This wheel drives one track belt of an inspection crawler that works in mud and water.

Axial distances are from the belt's middle plane:
- Belt: T10 profile, 40 mm wide, 750 mm long, round two equal wheels 220 mm apart.
- Side plates at 21 mm on both sides guide the belt's edges.
- Shaft: 11 mm, with a 4 x 4 x 16 key in the middle, standing 1.5 mm proud. Circlips hold the wheel at 10 mm to each side.
- On the hull side a fixed bearing housing, 36 mm across, reaches to within 14 mm of the middle plane. Its four M4 screws sit on a 52 mm circle round it; their heads, 7 mm across, reach to 17 mm. On the other side a 20 mm bush reaches to 17 mm.
- Torque 3.6 N m in steady running, 6 N m at peak.
- Grit carried in by the belt must not lift it off the teeth.
- Keep it light. 100 a year.

Belt and centres fix the teeth: (750 - 2 × 220) / 10 = 31. The wheel needs no flanges, since the side plates guide the belt. It is 41 mm wide and leaves 0.5 mm to each plate.

The grooves are about 6.7 mm deep, though the belt's teeth are only 2.5 mm high. Grit has that spare depth to collect in.

The bearing housing and its screw heads reach into the wheel, so I hollow both sides to 77 mm, which leaves about 3 mm of rim under the grooves. A 7 mm web with six 19 mm holes joins rim and hub. The hub is 24 mm across and fills the 20 mm between the circlips.

Aluminium 6061-T6 is enough for the key: 6 N m at 5.5 mm is 1,090 N, or 61 MPa on 12 x 1.5 mm. I turn the blank, hob the teeth, broach the keyway and hard anodise the wheel against grit.

CAD program (CadQuery, mm):

```python
"""Drive pulley. z runs along the shaft, away from the hull; the belt's middle plane is at z = 138."""

import math
import cadquery as cq

LEAD = 0.4
TRACK_Y = 138
PULLEY_TEETH = 31
PULLEY_FORM = dict(module=3, teeth=PULLEY_TEETH, shift=-0.4, backlash=0, pressure_angle=14.5)  # grooves of T10 width, deepened to shed grit
PULLEY_D, PULLEY_W, RIM_BORE = 96.6, 41, 77
PULLEY_Y = (TRACK_Y - PULLEY_W / 2, TRACK_Y + PULLEY_W / 2)
PULLEY_WEB = (128, 148)
WEB_HOLES = 6
WEB_HOLE_D = 19
WEB_HOLE_R = 27
SPOKES_D, SPOKE_T = (24, 76), 7  # the pulley's web is thinned between these diameters
PLATE_D = 104
STUB_D = 11
KEY = 4
KEY_RISE = 1.8


def toothed(tip_d, z, module, teeth, shift, backlash, pressure_angle):
    """Outline of an involute wheel with a tooth on +x."""
    pitch, alpha = module * teeth / 2, math.radians(pressure_angle)
    base, root, tip, step = pitch * math.cos(alpha), pitch - (1.25 - shift) * module, tip_d / 2, math.tau / teeth
    involute = lambda a: math.tan(a) - a
    half = lambda r: (module * (math.pi / 2 + 2 * shift * math.tan(alpha)) - backlash) / (2 * pitch) + involute(alpha) - involute(math.acos(min(base / r, 1)))
    at = lambda r, a: (r * math.cos(a), r * math.sin(a))
    heel = half(root) + 0.035 * module / root  # the hob's tip radius widens the tooth at its root
    middle = (base + tip) / 2
    wheel = cq.Workplane("XY", origin=(0, 0, z)).moveTo(*at(root, -heel))
    for k in range(teeth):
        a = k * step
        wheel = (
            wheel.lineTo(*at(base, a - half(base)))
            .threePointArc(at(middle, a - half(middle)), at(tip, a - half(tip)))
            .threePointArc(at(tip, a), at(tip, a + half(tip)))
            .threePointArc(at(middle, a + half(middle)), at(base, a + half(base)))
            .lineTo(*at(root, a + heel))
            .threePointArc(at(root, a + step / 2), at(root, a + step - heel))
        )
    return wheel.close()


def turned():
    """The turned blank: rim, thinned web and hub, with lead-ins at the bores."""
    rim, bore = RIM_BORE / 2, STUB_D / 2
    hub, spokes = SPOKES_D[0] / 2, SPOKES_D[1] / 2
    end, web, thin = PULLEY_Y[0], PULLEY_WEB[0], TRACK_Y - SPOKE_T / 2
    lower = [
        (PLATE_D / 2, end),
        (rim + LEAD, end),
        (rim, end + LEAD),
        (rim, web),
        (spokes, web),
        (spokes, thin),
        (hub, thin),
        (hub, web),
        (bore + LEAD, web),
        (bore, web + LEAD),
    ]
    upper = [(r, 2 * TRACK_Y - z) for r, z in reversed(lower)]
    return cq.Workplane("XZ").polyline(lower + upper).close().revolve(360, (0, 0, 0), (0, 1, 0))


web_holes = (
    cq.Workplane("XY", origin=(0, 0, PULLEY_Y[0]))
    .polarArray(WEB_HOLE_R, 30, 360, WEB_HOLES)
    .circle(WEB_HOLE_D / 2)
    .extrude(PULLEY_W)
)

keyway = cq.Workplane("XY", origin=(0, 0, PULLEY_Y[0])).box(
    STUB_D / 2 + KEY_RISE, KEY, PULLEY_W, centered=(False, True, False)
)

pulley = (
    toothed(PULLEY_D, PULLEY_Y[0], **PULLEY_FORM)
    .extrude(PULLEY_W)
    .intersect(turned())
    .cut(web_holes)
    .cut(keyway)
)

result = pulley
```
